- Carries a humanoid robot's lidar, depth camera and head shells.
- Datum: centre of the torso's faced deck; x forward, z up. M4 threads at x = −27 and 24, y = ±18. Cables come up through the middle.
- Lidar: 65 × 65 × 60 mm, 265 g, hung upside down. Its mounting face is at z = 168.7, centred on x = −4, with four M3 threads on 48 × 36 mm. It must see forward, and as much else as possible.
- Camera: 90 × 25 × 25 mm, 72 g, looking 48° down. The middle of its rear face is at x = 40, z = 154.7, with two M3 threads 45 mm apart.
- The rear head shell bears on faces at x = −32, z = 23.7 and x = −55, z = 131.7, with M3 screws at y = ±7.
- Load: 350 N in any direction on top of the head, x = 0, z = 204, when someone steadies the robot by it.
- 3,000 a year.

The lidar must look out below its mounting plate, so the mast rises behind it and reaches forward over it. That makes a bent cantilever.

I cast it in A380 as an I-beam: a 5 mm front flange, a 4 mm rear flange and a 3 mm web. The front flange bends forward into the lidar's plate, then down at the camera's angle. The whole profile lies in one plane, so the die opens sideways.

Behind the lidar the flanges are only 26 mm wide, to hide little of its view. Lower down they spread apart fore and aft, and stand on a foot 52 mm wide for the four M4 screws. A sideways push is the worst case. Just above the foot, the two flanges have a modulus of roughly 1,000 mm³. There 350 N gives 350 × 199 / 1,000 = 70 MPa.

The push also twists the mast, and an I-beam is weak in twist. Where the mast leans back, from z = 60 to 105, its axis passes 86 mm from the top of the head, so the torque is 350 × 86 = 30,100 N mm. Flanges and web alone have a torsion constant of roughly 1,700 mm⁴, and the front flange would bear 30,100 × 5 / 1,700 = 89 MPa in shear. Bending adds 350 × 120 / 1,000 = 42 MPa, and together they would equal √(42² + 3 × 89²) = 160 MPa, A380's yield point. The plastic shells may take a share, but I don't count on it.

So a plain I-beam would have no reserve at 350 N. I therefore put 4 mm ribs between the flanges, nearly as wide as these, which slant to and fro at about 45° from z = 50 to 145. The flanges then work as a box, with roughly 30,100 / (2 × 26 × 11.5 × 4) = 13 MPa of shear. Below the ribs the flanges stand further apart, and take the twist by bending sideways, each by a different amount. At z = 50 the rear one, with a modulus of 450 mm³, bears nearly all of the bending: up to 350 × 154 / 450 = 120 MPa. The ribs are as thick as this flange, since the lowest of them pass much of that bending on to it. This is the weakest place. It yields at about 0.47 kN, so a hard fall on the head can still bend it.

A 13 mm hole in the foot and a window in the web let the cables through. They have to leave sideways below the ribs, so I ask the wiring's designer to lead them past y = ±15 by z = 47. Two notches give a driver access to the camera's screws.

The model, in CadQuery:

```python
"""Head mast. The origin lies 323.3 below the brief's datum, the faced deck; x and z point the same way."""

import math
import cadquery as cq

STOCK = 0.5                                # on cast faces that are machined
CLEAR = {3: 3.4, 4: 4.5}
Z = cq.Vector(0, 0, 1)

DECK = 324
LIDAR_AT, LIDAR = (-4, 0, 492), (65, 60, 48, 36)                         # side, height, screw pitches
CAMERA_DIP, CAMERA = math.radians(48), (90, 25, 25, 45)                  # length, height, depth, screw pitch
CAMERA_AT = cq.Plane(origin=(40, 0, 478), xDir=(0, 1, 0), normal=(math.cos(CAMERA_DIP), 0, -math.sin(CAMERA_DIP)))
MAST, MAST_HALF, MAST_WAIST = 5, 26, (13, 466)                           # it is narrow for the lidar's view: half width, up to z
MAST_SEAT, MAST_FOOT, MAST_STAY, MAST_WEB = DECK - 0.7, 33, 4, 3         # z of the faced joint; the foot's half length; thickness of rear flange and web
MAST_PATH = [(22, DECK + 1.5), (-20, 384), (-41.5, 428), (-41.5, 494.5), (54.5, 494.5), (32, 474.2)]
STAY_PATH = [(-30, DECK + 1.5), (-30, 378), (-53, 427), (-53, 476), (-41.8, 482)]
MAST_WINDOW = [(0, DECK + 9, 9), (-6, DECK + 18, 8)]                     # lets the cables out through the web
# Ribs as thick as the rear flange run to and fro between the flanges, and make a box of them against twist.
# Two meet on the front flange at z = 455, which leaves room for the tips of the head's upper screws
MAST_RIBS = [(-12.3, 373.3), (-30, 378), (-24.5, 393.2), (-39.7, 398.6), (-34.5, 413.7), (-49.9, 420.3), (-41.5, 432), (-53, 443.5), (-41.5, 455), (-53, 468.3)]


def belt(circles, plane, level):
    """The outline that runs anticlockwise round circles (u, v, r); a negative r is a hollow."""
    normals = [math.atan2(v1 - v0, u1 - u0) - math.acos((r0 - r1) / math.hypot(u1 - u0, v1 - v0))
               for (u0, v0, r0), (u1, v1, r1) in zip(circles, circles[1:] + circles[:1])]

    def on(c, a):
        return plane.toWorldCoords((c[0] + c[2] * math.cos(a), c[1] + c[2] * math.sin(a), level))

    edges = []
    for k, c in enumerate(circles):
        a = normals[k - 1]
        turn = (normals[k] - a) % math.tau - math.tau * (c[2] < 0)
        if c[2]:
            edges.append(cq.Edge.makeThreePointArc(on(c, a), on(c, a + turn / 2), on(c, a + turn)))
        edges.append(cq.Edge.makeLine(on(c, normals[k]), on(circles[(k + 1) % len(circles)], normals[k])))
    return cq.Wire.assembleEdges(edges)


def halves(near, far, start, end, plane=cq.Plane.named("XZ")):
    """A slab from the outline "near" to the outline "far", and its mirror image."""
    slab = cq.Solid.makeLoft([belt(near, plane, start), belt(far, plane, end)], True)
    return cq.Workplane(obj=slab).mirror("XZ", union=True)


def strip(path, width, r, inset=0):
    """The outline of a strip along a path of corners, bent to an inside radius r."""
    ways = [(cq.Vector(*b) - cq.Vector(*a)).normalized() for a, b in zip(path, path[1:])]
    width, r = width - 2 * inset, r + inset
    right, left = [], []
    for k, corner in enumerate(path):
        p = cq.Vector(*corner)
        a, b = ways[max(k - 1, 0)], ways[min(k, len(ways) - 1)]
        across = Z.cross(a + b).normalized()
        if k in (0, len(ways)):
            p = p + a * (inset if k == 0 else -inset)
            right.append((*(p - across * (width / 2)).toTuple()[:2], 0))
            left.append((*(p + across * (width / 2)).toTuple()[:2], 0))
        else:
            turn = math.copysign(1, a.cross(b).z)
            u, v, _ = (p + across * (turn * (r + width / 2) / across.dot(Z.cross(a)))).toTuple()
            right.append((u, v, r + width if turn > 0 else -r))
            left.append((u, v, -r if turn > 0 else r + width))
    return right + left[::-1]


def flange(path, thickness, r, width, draft=0.55):
    """A bent strip, drawn with draft to either side of the middle."""
    inset = width * math.tan(math.radians(draft))
    return halves(strip(path, thickness, r), strip(path, thickness, r, inset), 0, width)


def mast_casting():
    """Carries lidar, camera and the head's shells; two notches let a driver reach the camera's screws"""
    notch = [(CAMERA[3] / 2, 0, 3.2), (MAST_HALF + 3, 0, 3.6)]
    notches = halves(notch, notch, -13, -32, CAMERA_AT)
    half, high = MAST_WAIST
    waist = (
        cq.Workplane("XZ", origin=(0, MAST_HALF + 1, 0))
        .polyline([(-60, DECK - 20), (50, DECK - 20), (0, high + 8), (-60, high + 8)]).close()
        .extrude(MAST_HALF + 1 - half, taper=30)
        .mirror("XZ", union=True)
    )
    widening = MAST_WEB * math.tan(math.radians(3))
    window = halves(MAST_WINDOW, [(x, z, r + widening) for x, z, r in MAST_WINDOW], 0, MAST_WEB)
    web = (
        cq.Workplane("XZ")
        .polyline(MAST_PATH[:3] + STAY_PATH[::-1]).close()
        .extrude(MAST_WEB / 2, both=True)
        .cut(window)
    )
    foot = (
        cq.Workplane("XZ", origin=(0, 0, MAST_SEAT - STOCK - 0.1))
        .rect(2 * MAST_FOOT, STOCK + 0.1 + MAST + 0.15, centered=(True, False))
        .extrude(MAST_HALF, taper=0.55)
        .mirror("XZ", union=True)
    )
    return (
        flange(MAST_PATH, MAST, 1.5, MAST_HALF)
        .cut(notches)
        .cut(waist)
        .union(flange(STAY_PATH, MAST_STAY, 4, half - 0.2))
        .union(flange(MAST_RIBS, MAST_STAY, 1.5, half - 0.4))
        .union(web)
        .union(foot)
    )


def make_head_mast():
    facing = cq.Workplane(origin=(0, 0, MAST_SEAT - 1)).circle(88 / 2).extrude(1)
    foot_holes = (
        cq.Workplane(origin=(0, 0, MAST_SEAT))
        .pushPoints([(x, y) for x in (-27, 24) for y in (-18, 18)]).circle(CLEAR[4] / 2)
        .pushPoints([(0, 0)]).circle(13 / 2)
        .extrude(MAST + 1)
    )
    lidar_holes = cq.Workplane(origin=LIDAR_AT).rarray(LIDAR[2], LIDAR[3], 2, 2).circle(CLEAR[3] / 2).extrude(MAST + 1)
    camera_holes = (
        cq.Workplane(CAMERA_AT)
        .pushPoints([(-CAMERA[3] / 2, 0), (CAMERA[3] / 2, 0)]).circle(CLEAR[3] / 2)
        .extrude(-MAST - 1)
    )
    mast = mast_casting().cut(facing).cut(foot_holes).cut(lidar_holes).cut(camera_holes)
    # tapped M3 for the head's shells
    for x, z in ((STAY_PATH[0][0], 347), (STAY_PATH[2][0], 455)):
        taps = (
            cq.Workplane("YZ", origin=(x - MAST_STAY / 2, 0, z))
            .pushPoints([(-7, 0), (7, 0)]).circle(3 / 2)
            .extrude(MAST_STAY + 2)
        )
        mast = mast.cut(taps)
    return mast


result = make_head_mast()
```
